We need a long, thin shaft to drive the last axis of a robot from a motor at the back of its forearm. It turns at up to 3,000 rpm and passes 14 N m, 28 at peak, in both directions.

Zero is the tip of the motor's own shaft. A coupling, which will be made to suit yours, reaches to 28 mm. At the far end a gear has a hexagon socket, 18.05 mm across flats, with its mouth at 1,407 and its floor at 1,442; the shaft is pushed into it blind. A cone in the mouth, 24.8 mm wide and 7 deep, leads it in. In between it runs inside a rotating tube of 42 mm bore. Two ball bearings of 25 mm bore steady it there, from 494 and from 964, on bushes that will also be made to fit. That tube, 50 mm outside, is steadied in turn by one bearing in a 70 mm tube around it. Dry and enclosed; six a year.

The gear fixes a hexagon of 18 mm at one end. Carrying that section right through makes the shaft a sawn length of bright 42CrMo4 hexagon bar with nothing machined on it. Coupling and bushes take the same hexagon, so no keyways or splines are needed, and the bushes can be set anywhere along it.

It is 1,440 mm long: it starts at the motor shaft's tip and ends 2 mm short of the socket's floor, with 33 mm inside it, 26 of them past the cone.

Whirling is the risk. Supported only at its ends, an 18 mm hexagon this long whirls near 1,100 rpm, far below 3,000. The two bearings cut it into spans of about 470 mm. Whirling speed goes with the inverse square of the span, so on stiff supports it rises to about 10,000 rpm. The tubes that carry the bearings bend too, though: shaft and tubes together whirl at about 5,400 rpm, 1.8 times the top speed.

At 28 N m the stress is 28,000 / (0.188 x 18³) = 26 MPa. The shaft winds up about 2.3 degrees, so the axis's gearing has to come after it.

The part in CadQuery (millimetres):

```python
"""A6 shaft."""

import math
import cadquery as cq

HEX_AF = 18
HEX_LENGTH = 1440

result = cq.Workplane("XY").polygon(6, HEX_AF / math.cos(math.radians(30))).extrude(HEX_LENGTH)
```
